At its aft end a drone's boom narrows to a carbon tube that carries the tail. Design what joins the two. The tube is 30 mm outside and 27 mm inside, and a servo lead runs through it.

Measure forward from the boom's end, on the tube's axis. The boom's skin is 1.2 mm thick, in an upper and a lower half that are glued together over what lies inside. Its outside is about 36 mm across at the end and widens steadily forward. Two plywood webs end at 94 mm and run on toward the nose; their inner faces are 19 mm either side of the axis, and they are about 33 mm high at their ends and higher further forward. How far the tube goes in is up to you.

The tail loads the tube with up to 45 N in any direction, 260 mm behind the boom's end. The joint is never opened, and its end face shows. Two per aircraft, 200 a year.

A tube held only by the thin end of the skin would work loose, so I hold it at two places: in the boom's end, and between the webs. About the end plug, 45 N makes 12.8 N m. Over the 96 mm between the two holds that is about 135 N, easy for glued plywood.

The shape fills a tapering shell at one end and carries flat cheeks at the other, so it is printed in PA12 powder. The last 50 mm are a plug that follows the inside of the skin. At the very end it leaves only 0.7 to 1.6 mm round the tube, backed by the skin. Ahead of it runs a plain sleeve, 33 mm in diameter. From the webs' ends forward, two cheeks 54 mm long and 32 mm high are bonded to the webs.

The bore is 30.2 mm for glue and 145 mm deep. A front wall with a 27 mm hole stops the tube at its depth and lets the lead through.

The model, in FreeCAD:

```python
"""Stub socket. A sleeve for the stub tube: two cheeks are bonded between the webs, and a plug fills the boom's end.
y runs aft along the tube's axis, with the boom's end at y = 690, and z is up."""

import FreeCAD as App
import Part
from FreeCAD import Vector
from math import hypot, radians, tan

BOND = 0.1  # glue line
DRAFT = 3  # at the parting of every formed shell
RIB = 3
BOOM_SKIN = 1.2
BOOM_H = 28
BOOM_END = 690
BOOM_ROWS = [  # y, half width, half height, half width of the flat
    (-581, 7, 5, 2), (-579, 20, 14, 6), (-571, 33, 22, 13), (-559, 41, BOOM_H, 22), (-544, 45, BOOM_H, 28), (-525, 46, BOOM_H, 33), (-495, 46, BOOM_H, 33),
    (-455, 39, BOOM_H, 24), *((y, 32, BOOM_H, 18) for y in (-400, -330, -230, -110, 10, 130, 240, 330)), (400, 36, BOOM_H, 20),
    (455, 44, BOOM_H, 27), (495, 46, BOOM_H, 33), (525, 46, BOOM_H, 33), (550, 42, BOOM_H, 27),
    (580, 31, BOOM_H, 14), (625, 22, 23, 4), (660, 19.5, 20, 1.5), (BOOM_END, 18, 18, 1)]
WEB_X, WEB_SPAN = 20.5, (-528, 596)
STUB_D = 30
STUB_BORE = 27
STUB_START = 545
SOCKET_PLUG = 640  # from here aft the stub's socket fills the shell


def block(x0, x1, y0, y1, z0, z1):
    """A box between limits."""
    return Part.makeBox(x1 - x0, y1 - y0, z1 - z0, Vector(x0, y0, z0))


def boss(d, start, end):
    """A cylinder along the tube's axis."""
    return Part.makeCylinder(d / 2, end - start, Vector(0, start, 0), Vector(0, 1, 0))


def faired(rows, steps=2):
    """Rows along a cubic B-spline, which the given ones pull as weights pull a loftsman's batten."""
    past = lambda a, b: tuple(2 * u - v for u, v in zip(a, b))
    pulls, out = [past(rows[0], rows[1]), *rows, past(rows[-1], rows[-2])], []
    for k in range(len(rows) - 1):
        for t in (i / steps for i in range(steps)):
            weights = ((1 - t) ** 3, 3 * t ** 3 - 6 * t * t + 4, -3 * t ** 3 + 3 * t * t + 3 * t + 1, t ** 3)
            out.append(tuple(sum(w * v for w, v in zip(weights, column)) / 6 for column in zip(*pulls[k:k + 4])))
    return out + [rows[-1]]


def inside(rows, wall, steps=2):
    """Faired rows (y, half width, bottom, top, ...), moved in by wall square to the surface."""
    fine, out = faired(rows, steps * 8), []
    for k in range(0, len(fine), 8):
        (y, w, low, high, *rest), a, b = fine[k], fine[max(k - 1, 0)], fine[min(k + 1, len(fine) - 1)]
        sw, sl, sh = ((b[i] - a[i]) / (b[0] - a[0]) for i in (1, 2, 3))
        shift = wall * sw / hypot(1, sw) if k < len(fine) - 1 else abs(wall)
        out.append((y + shift, w + shift * sw - wall * hypot(1, sw), low + shift * sl + wall * hypot(1, sl), high + shift * sh - wall * hypot(1, sh), *rest))
    return out


def arch(y, w, h, flat, foot=0.0):
    """A flat-topped arch that stands on foot, in the frame at y."""
    corner = [(w, foot), (w - 0.56 * (h - foot) * tan(radians(DRAFT)), foot + 0.56 * (h - foot)), (flat + 0.56 * (w - flat), h), (flat, h)]
    right = [Vector(x, y, z) for x, z in corner]
    left = [Vector(-x, y, z) for x, z in corner[::-1]]
    curves = []
    for poles in (right, left):
        curve = Part.BezierCurve()
        curve.setPoles(poles)
        curves.append(curve.toShape())
    top = Part.LineSegment(right[-1], left[0]).toShape()
    bottom = Part.LineSegment(left[-1], right[0]).toShape()
    return Part.Wire([curves[0], top, curves[1], bottom])


def boom_rows(wall, steps=2):
    return inside([(y, w, -h, h, flat) for y, w, h, flat in BOOM_ROWS], wall, steps)


def boom_hull(wall=0.0):
    """The upper half of a boom, which is also its lower, reaching past the parting; with wall, what lies that far inside it."""
    wires = [arch(y, w, h, flat, -3 - wall / 2) for y, w, _, h, flat in boom_rows(wall)]
    return Part.makeLoft(wires, True, False, False, 8)  # solid, smooth, open, up to degree 8


front, half = STUB_START - 3, WEB_X - RIB / 2 - BOND

upper = boom_hull(BOOM_SKIN + BOND).common(block(-40, 40, SOCKET_PLUG, BOOM_END, 0, 40))
plug = upper.fuse(upper.mirror(Vector(0, 0, 0), Vector(0, 0, 1))).removeSplitter()

solids = [
    boss(STUB_D + 3, front, SOCKET_PLUG),
    block(-half, half, front, WEB_SPAN[1], -9, 9),
    block(-half, half, front, front + 3, -18, 18),
]
for side in (1, -1):
    x0, x1 = sorted((side * (half - 2), side * half))
    solids.append(block(x0, x1, front, WEB_SPAN[1], -16, 16))
part = plug.multiFuse(solids).removeSplitter()

part = part.cut(boss(STUB_D + 2 * BOND, STUB_START, BOOM_END))
part = part.cut(boss(STUB_BORE, front, STUB_START))

result = part.removeSplitter()
Part.show(result)
```
